A plug-in power module needs a lock that catches in its cage by itself and lets go under a thumb. Take y back from the module's front face, z up from its underside, and x inward from the inner face of its left wall, which is 1 mm sheet.

The wall has a window at y = 10.2 to 19, z = 30.8 to 37, and two 2.6 mm holes at y = 32.5 and 40, z = 35.3. The cage's slot lies at y = 10.5 to 18, z = 30 to 36, up to 0.5 mm away from the module's side.

A thumb cap sits in front of the panel. It needs a flat seat at z = 39 with a 3.2 mm hole at x = 7.35, y = -7.2, no wider than 6.7. The way there is a notch in the panel, x = 3.4 to 15, above z = 37.8. The lid's underside is at z = 40.5, and other parts begin at y = 45 and below z = 25.

The thumb pushes inward near y = -10 with 12 N at most. A forgotten release puts 80 N on the lock. 20,000 a year.

Catch, spring and push arm can all be one stamping, so I use 0.6 mm spring-hard 301 stainless strip, riveted flat against the wall through its two holes.

The hook is a tooth lanced from the leaf and bent out by 50°. It stands 1.6 mm proud, which leaves 1.1 mm in the cage at worst. Its rear is a ramp that pushes it in on entry. Its front, at y = 11, is a square edge that takes a pull edge-on.

At the top the leaf bends inward and runs out through the notch as a tongue 6.5 mm wide. The notch's end stops it, after about 6 mm at the thumb. All bends have a radius of 2.4 mm, four thicknesses.

The full leaf is 11.5 mm high and would be too stiff for a thumb, so a round-cornered relief leaves a waist of 5.5 mm. I estimate 8 N at the stop: 8 x 36 / 0.33 mm³ = 870 MPa, against about 1,330. The relief's edge sees more and needs a life test.

CAD program (CadQuery, mm):

```python
"""Latch leaf. As fitted; free, it is set toward the wall, by 1.5 degrees at the waist.

x = 0 is the module's middle, so the left wall's inner face is at x = -41; y and z are the brief's.
"""

import cadquery as cq

WIDTH = 84
T = 1  # sheet
SIDE = WIDTH / 2
LEAF_T, LEAF_R, LEAF_Y, LEAF_Z = 0.6, 2.4, (7.5, 44), (27.5, 39)
RIVET_D = 2.5
RIVETS = [(32.5, 35.3), (40, 35.3)]
HOOK_Y, HOOK_Z, HOOK_L, HOOK_CREST, HOOK_ANGLE = (11, 16), 35.2, 2.3, 0.6, 50
SLOT_Y, SLOT_Z = (HOOK_Y[0] - 1, HOOK_Y[1] + 1), 29.6  # the opening round it
ARM_Y, TONGUE_X, TONGUE_END = (LEAF_Y[0], 20.5), (-36.9, -30.4), -11  # the leaf's arm
FLEX_Y = 30
WAIST_Y, WAIST_Z, WAIST_R = 26, 33, 2.5  # a round relief between the arm's bend and the root: where it begins to rise, and its floor
TAB_AT = (sum(TONGUE_X) / 2, -7.2)  # the thumb tab's screw

ARM_X = T - SIDE + LEAF_T + LEAF_R
ARM_Z = LEAF_Z[1] - LEAF_T - LEAF_R
LEAF = [(LEAF_Y[0], LEAF_Z[0], 1), (LEAF_Y[1], LEAF_Z[0], 1), (LEAF_Y[1], LEAF_Z[1], 1), (FLEX_Y + 1, LEAF_Z[1], 2),
        (WAIST_Y, WAIST_Z, WAIST_R), (ARM_Y[1], WAIST_Z, WAIST_R), (ARM_Y[1], ARM_Z), (ARM_Y[0], ARM_Z)]
HOOK_SLOT = [(SLOT_Y[0], HOOK_Z), (SLOT_Y[0], SLOT_Z, 0.5), (SLOT_Y[1], SLOT_Z, 0.5), (SLOT_Y[1], HOOK_Z)]
HOOK = [(HOOK_Y[0], 0), (HOOK_Y[0], -HOOK_L), (HOOK_Y[0] + HOOK_CREST, -HOOK_L), (HOOK_Y[1], 0)]  # along y, and down its slope
ARM = [(ARM_X, ARM_Y[1]), (ARM_X, ARM_Y[0]), (TONGUE_X[0], ARM_Y[0], 0.6), (TONGUE_X[0], TONGUE_END, 2.5), (TONGUE_X[1], TONGUE_END, 1), (TONGUE_X[1], ARM_Y[0], 3), (TONGUE_X[0] + 2, ARM_Y[1], 2)]


def outline(points):
    """The face inside an outline, with its corners rounded."""
    face = cq.Sketch().polygon([p[:2] for p in points + points[:1]])
    for u, v, r in (p for p in points if p[2:]):
        face = face.reset().vertices(cq.selectors.NearestToPointSelector((u, v, 0))).fillet(r)
    return face.reset()


def flat(plane, origin, points):
    """A flat face of a sheet."""
    return cq.Workplane(plane, origin=origin).placeSketch(outline(points)).extrude(LEAF_T)


def bend(x, z, y, radius, angle):
    """A bend about the line along y through x and z, which starts at a radius along x."""
    return (
        cq.Workplane("XY", origin=(x, 0, z))
        .moveTo(radius, sum(y) / 2)
        .rect(LEAF_T, y[1] - y[0])
        .revolve(angle, (0, 0, 0), (0, 1, 0))
    )


wall = T - SIDE
middle = LEAF_R + LEAF_T / 2

# the hook stands edge-on to a pull: a ramp going in, a square edge coming out
hook = (
    flat("YZ", (LEAF_R, 0, 0), HOOK)
    .rotate((0, 0, 0), (0, 1, 0), HOOK_ANGLE)
    .translate((wall - LEAF_R, 0, HOOK_Z))
)
rivet_holes = (
    cq.Workplane("YZ", origin=(wall, 0, 0))
    .pushPoints(RIVETS)
    .circle(RIVET_D / 2 + 0.05)
    .extrude(LEAF_T)
)
tab_hole = (
    cq.Workplane("XY", origin=(*TAB_AT, LEAF_Z[1]))
    .circle(1.6)
    .extrude(-LEAF_T)
)

result = (
    flat("YZ", (wall, 0, 0), LEAF)
    .cut(flat("YZ", (wall, 0, 0), HOOK_SLOT))
    .union(bend(wall - LEAF_R, HOOK_Z, HOOK_Y, middle, HOOK_ANGLE))
    .union(hook)
    .union(bend(ARM_X, ARM_Z, ARM_Y, -middle, 90))
    .union(flat("XY", (0, 0, LEAF_Z[1] - LEAF_T), ARM))
    .cut(tab_hole)
    .cut(rivet_holes)
)
```
